To turn a robot's door by 100°, a brass pinion (module 1, 24 teeth, 20°) drives a toothed part under the door's steel carrier. Radii and angles count from the door's axis and straight ahead, heights down from the carrier's underside: the pinion's axis is at radius 174 mm and 90°, its teeth reach from 2.5 to 10.5 mm down; the carrier has M3 threads at radius 150 mm, at −8°, 24°, 56° and 88°, and a lock bolt of 6 mm comes 1 mm through it at radius 139 mm. Rubber stops meet the part's ends at −14.4° with the door shut and at 194.4° with it open, a plate lies 20 mm down, the peak torque is 12 Nm, the drive should run quietly without grease, and 2,000 are made a year.

The pinion's distance of 174 mm leaves a pitch radius of 162 mm, which is a 324-tooth gear. The door turns only 100°, so I make a sector of 98 teeth. With the door shut it ends at −14.4°, on one stop, and at 94.4°, which is 100° short of the other, and keeps four teeth beyond the mesh at both ends of travel.

Acetal runs quietly and dry against brass. Moulding forms all the teeth at once.

The rim is 8 mm high, so 5.5 mm of it meets the pinion. The peak tooth force is 12/0.162 = 74 N. The teeth are 0.15 mm thinner than standard, for backlash, which brings their form factor down to about 0.41. Bending is then 74/(5.5 × 0.41) = 33 MPa, which acetal bears for short peaks.

A solid sector would sink as it cools. I core it to a 3 mm flange and a rim about 3 mm thick behind the teeth. The flange starts at radius 144 mm, outside the lock bolt. Four 5.2 mm holes take metal bushes for the screws.

The part in CadQuery (millimetres):

```python
"""Door rack."""

import math
import cadquery as cq

WALL = 3
MODULE = 1
RACK_TEETH = 324
BACKLASH = 0.3
RACK_R = MODULE * RACK_TEETH / 2
RACK_SPAN, RACK_H, RACK_SCREW_R, RACK_SCREW_ANGLES = (-13, 85), 8, 150, (-8, 24, 56, 88)  # the span in teeth
LIMITERS = {3: (5, 7), 4: (6, 9)}
LIMITER_HOLE = {size: sleeve + 0.2 for size, (sleeve, _) in LIMITERS.items()}


def bearing_at(radius, degrees):
    """The place at an angle from straight ahead, counted the way the door opens."""
    return radius * math.sin(math.radians(degrees)), -radius * math.cos(math.radians(degrees))


def on_circle(radius, angles, x=0, y=0):
    return [(x + u, y + v) for u, v in (bearing_at(radius, a) for a in angles)]


def turned(corners, first=0, last=360, y=0):
    """A section of (radius, z) swung about an upright axis; angles count from straight ahead."""
    return (
        cq.Workplane("XZ")
        .polyline(corners)
        .close()
        .revolve(last - first, (0, 0), (0, 1))
        .rotate((0, 0, 0), (0, 0, 1), first - 90)
        .translate((0, y, 0))
    )


RACK_ENDS = [360 * tooth / RACK_TEETH for tooth in RACK_SPAN]


def tooth_half(teeth, radius):
    """Half the angle that a 20 degree involute tooth takes up at that radius."""
    involute = lambda angle: math.tan(angle) - angle
    pitch_r, pressure = MODULE * teeth / 2, math.radians(20)
    return math.degrees((math.pi * MODULE - BACKLASH) / (4 * pitch_r) + involute(pressure) - involute(math.acos(min(1, pitch_r * math.cos(pressure) / radius))))


root, tip, step = RACK_R - 1.25 * MODULE, RACK_R + MODULE, 360 / RACK_TEETH
flanks = [bearing_at(r, (k + 0.5) * step + way * tooth_half(RACK_TEETH, r)) for k in range(*RACK_SPAN) for r, way in ((root, -1), (tip, -1), (tip, 1), (root, 1))]
rack = (
    cq.Workplane("XY")
    .polyline([(0, 0), bearing_at(root, RACK_ENDS[0]), *flanks, bearing_at(root, RACK_ENDS[1])])
    .close()
    .extrude(-RACK_H)
    .cut(turned([(0, 0), (RACK_SCREW_R - 6, 0), (RACK_SCREW_R - 5.9, -WALL), (root - 3.1, -WALL), (root - 2.9, -RACK_H), (0, -RACK_H)], -60, 150))  # cored out to a flange and a rim
    .pushPoints(on_circle(RACK_SCREW_R, RACK_SCREW_ANGLES))
    .hole(LIMITER_HOLE[3])
)

result = rack
```
